- Runs the length of a robot gripper's underside and carries trays, struts and later additions.
- Positions are from the rail's middle, to both sides. All screws are M5, in one line.
- From above: cross rails at 235, 635 and 995 mm, and a tray at 75 mm, all of 2.5 mm sheet.
- From below: straps 4 mm thick at 195, 395, 435, 795 and 835 mm.
- Users add and move fittings in 40 mm steps.
- End skirts stand 2,095 mm apart. Beside the outer rails a skirt is 22.5 mm from the screw line.
- A loaded tray puts up to 50 N on the rail between the supports at 235 mm.
- It hangs at the end of a long arm, so weight counts. Dry, dusty air.
- 800 a year.

Every screw position falls on a 40 mm grid that starts 35 mm from the middle. I therefore tap the whole row, 25 threads to each side, and the user's later fittings find a thread without drilling.

Flat bar of 30 x 10 mm in 6061-T6 needs only sawing, drilling and tapping in a jig. The 10 mm thickness gives an M5 screw two diameters of thread, and the threads go through, so each can be used from above or below.

The longest span is 470 mm, between the middle supports. With 50 N in its centre the moment is 5.9 N m. Less a 5 mm hole, the section has 417 mm³, so the stress is 14 MPa.

The bar ends 13 mm beyond the last thread, which makes it 2,016 mm long and leaves about 40 mm to each end skirt. It stays bare, since the air is dry.

The model, in CadQuery:

```python
"""Main rail."""

import cadquery as cq

BEAM_T = 10
CROSS_RIBS_X = (-1015, -615, -215, 215, 615, 1015)
HOLE_PITCH = 40
MAIN_RAIL_W = 30
SLOT_SIDE = 20
BEAM_HOLES_X = range(CROSS_RIBS_X[3] + SLOT_SIDE, CROSS_RIBS_X[5], HOLE_PITCH)


def both_sides(values):
    return [side * v for v in values for side in (-1, 1)]


BAR_END = 13
MAIN_RAIL_HOLES = sorted(both_sides(range(BEAM_HOLES_X[-1], 0, -HOLE_PITCH)))

result = (
    cq.Workplane("XY")
    .rect(MAIN_RAIL_HOLES[-1] - MAIN_RAIL_HOLES[0] + 2 * BAR_END, MAIN_RAIL_W)
    .extrude(BEAM_T)
    .faces(">Z")
    .workplane(origin=(0, 0, BEAM_T))
    .pushPoints([(x, 0) for x in MAIN_RAIL_HOLES])
    .hole(5)
)
```
